- Carries the cage rotor of a 550 W motor and plugs into a worm. Datum: the motor's mounting face, y = 0, rear positive.
- Worm: bore 19 F7, 40 mm deep with its mouth at y = -3, taking 37 mm of shaft with a 6 x 6 x 32 key.
- Lip seal for 20 mm at y = 0 to 7.
- Bearings 20 x 47 x 14 at y = 9 to 23 and 173 to 187; a spring pushes the rear one forward.
- Rotor: 2 kg, stack from y = 61 to 141, bore 25 mm, fitted from the drive end.
- The rear housing wall is at y = 192.
- Load: 9.8 Nm when the machine jams; 1,400 rpm, both directions.
- Needed: 20,000 a year.

Diameters climb from the drive end to the rotor, so seal, front bearing and rotor all slide on from that side: 19, 20, 24 and 25 mm. Behind the rotor a 27 mm step stops it. I turn the shaft from C45 bar between centres, mill the keyway and grind the seats.

- The rotor seat is 25.05 mm, a shrink fit that needs no key.
- The bearing seats are 20.01 mm, for a light press fit. The front one runs on to the mounting face and is also the seal's track.
- The 24 mm front shoulder and the 25 mm rear one stop the bearings' inner rings.
- The keyway is 3.5 mm deep with round ends. Taking only the 15.5 mm core beside it, 9.8 Nm gives 16 × 9,800 / (π × 15.5³) = 13 MPa of shear.
- The shaft ends at y = 188, 4 mm short of the wall, and is 228 mm long.

The part in CadQuery (millimetres):

```python
"""Motor shaft."""

import cadquery as cq

B6204_BORE, B6204_WIDTH = 20, 14
K5 = 0.01
CENTRE_HOLE = (1.73, 3)  # radius and depth, 60 degrees
SHAFT_D = 19
SHAFT_L = 40
MOTOR_KEY = 6
MOTOR_KEY_L = 32
MOTOR_KEY_SUNK = 3.5
FRAME_HALF = 66
FRONT_L = 35
STACK_HALF = 40
FRONT_SEAT_Y = 12
REAR_SEAT_Y = 6
ROTOR_SEAT_D = 25
ROTOR_FIT = 0.05

FRONT_SHOULDER = FRONT_L - FRONT_SEAT_Y
REAR_SHOULDER = FRONT_L + 2 * FRAME_HALF + REAR_SEAT_Y
STACK_Y = FRONT_L + FRAME_HALF
SHAFT_END = REAR_SHOULDER + B6204_WIDTH + 1
STUB_R = SHAFT_D / 2
SEAT_R = (B6204_BORE + K5) / 2
ROTOR_SEAT_R = (ROTOR_SEAT_D + ROTOR_FIT) / 2
SHAFT_CONTOUR = [(STUB_R - 0.8, -SHAFT_L), (STUB_R, 0.8 - SHAFT_L), (STUB_R, -0.8), (SEAT_R, 0), (SEAT_R, FRONT_SHOULDER),
                 (12, FRONT_SHOULDER), (12, STACK_Y - STACK_HALF - 2), (ROTOR_SEAT_R, STACK_Y - STACK_HALF),
                 (ROTOR_SEAT_R, STACK_Y + STACK_HALF), (13.5, STACK_Y + STACK_HALF), (13.5, REAR_SHOULDER - 1),
                 (12.5, REAR_SHOULDER), (SEAT_R, REAR_SHOULDER), (SEAT_R, SHAFT_END - 0.8), (SEAT_R - 0.8, SHAFT_END)]

shaft = (
    cq.Workplane("XY")
    .polyline([(0, CENTRE_HOLE[1] - SHAFT_L), (CENTRE_HOLE[0], -SHAFT_L), *SHAFT_CONTOUR,
               (CENTRE_HOLE[0], SHAFT_END), (0, SHAFT_END - CENTRE_HOLE[1])])
    .close()
    .revolve(360, (0, 0, 0), (0, 1, 0))
)
keyway = (
    cq.Workplane("XY", origin=(0, -SHAFT_L / 2, SHAFT_D / 2 - MOTOR_KEY_SUNK))
    .slot2D(MOTOR_KEY_L, MOTOR_KEY, 90)
    .extrude(MOTOR_KEY)
)

result = shaft.cut(keyway)
```
